- A sheet-metal tray at the small of a wearer's back holds the electronics of a powered orthosis. This part closes it.
- The tray is 212 mm high, 165 mm wide and 54 mm deep. It is open at the rear, the top and the bottom.
- Datum: the tray's mid-height and its right edge. Four M3 threads in the tray's rear lips lie 51 mm above and below mid-height, 9 and 156 mm from the right edge.
- Inside, a circuit board is centred 48 mm below mid-height and three motor amplifiers 58 mm above it. Both give off heat, and there is no fan.
- Hands and clothes touch the outside. Indoor use; it comes off for service.
- Two are needed a year.

Three open sides suggest one U-shaped sheet: a rear wall with a leg over the top and another under the bottom. The legs run forward to within 2 mm of the tray's base and leave 1.2 mm to the tray's edges, so the lid slips on without scraping.

It only guards and carries no load, so 0.91 mm sheet is enough. 5052-H32 bends at a radius of one thickness without cracking. It is laser-cut and bent on the brake, with no tooling of its own.

With no fan, heat must leave by itself. Ten slots of 50 x 4 mm lie over the board and ten over the amplifiers. The two groups sit at different heights, so air can enter low and leave high. Slots 4 mm wide keep fingers out, though not water. Four 3.4 mm holes take the screws. The cut edges are broken by 0.2 mm, since hands and clothes touch them.

The model, in CadQuery:

```python
"""Control lid, drawn lying on its right side: x (FORE) runs to the wearer's rear from the tray's base, y up from its mid-height, z (UP) to the left from its right edge."""

import cadquery as cq

LIGHT_EDGE = 0.2
CLEAR = {2.5: 2.9, 3: 3.4, 4: 4.5, 5: 5.5}
LIGHT = 0.91
THIN = 1.21
BOX_W = 212
BOX_H = 165
BOX_DEEP = 54
CONTROL_Y = -48
AMPLIFIER_Y = 58


def cut_edges(sheet, thickness, height):
    """The square edges between a sheet's faces and its cuts, without those of round holes and the bend lines, which run the full height."""
    return sheet.edges().filter(
        lambda e: not e.IsClosed() and abs(e.Length() - thickness) > 0.001 and abs(e.Length() - height) > 0.001
    )


def lid_screws(width, height):
    return [(y, z) for y in (-round(width / 4) + 2, round(width / 4) - 2) for z in (9, height - 9)]


def lid_block(width, height, deep, bend):
    """A block from the lid's open edge to x = deep, rounded where the sheet is bent."""
    return (
        cq.Workplane("XY", origin=(2, 0, 0))
        .box(deep - 2, width, height, centered=(False, True, False))
        .edges("|Z and >X")
        .fillet(bend)
    )


def make_box_lid(width, height, deep):
    inside = width + 2 * THIN
    return (
        lid_block(inside + 2 * LIGHT, height, deep + LIGHT, 2 * LIGHT)
        .cut(lid_block(inside, height, deep, LIGHT))
        .edges("|Y and <X")
        .fillet(2)
        .copyWorkplane(cq.Workplane("YZ", origin=(deep, 0, 0)))
        .pushPoints(lid_screws(width, height))
        .circle(CLEAR[3] / 2)
        .cutBlind(LIGHT)
    )


brushed = True

# vents over the board and the amplifiers
vents = [(y, BOX_H / 2 + 12 * (i - 4.5)) for y in (CONTROL_Y, AMPLIFIER_Y) for i in range(10)]
lid = (
    make_box_lid(BOX_W, BOX_H, BOX_DEEP)
    .copyWorkplane(cq.Workplane("YZ", origin=(BOX_DEEP, 0, 0)))
    .pushPoints(vents)
    .slot2D(50, 4)
    .cutBlind(LIGHT)
)
if brushed:
    lid = cut_edges(lid, LIGHT, BOX_H).chamfer(LIGHT_EDGE)

result = lid
```
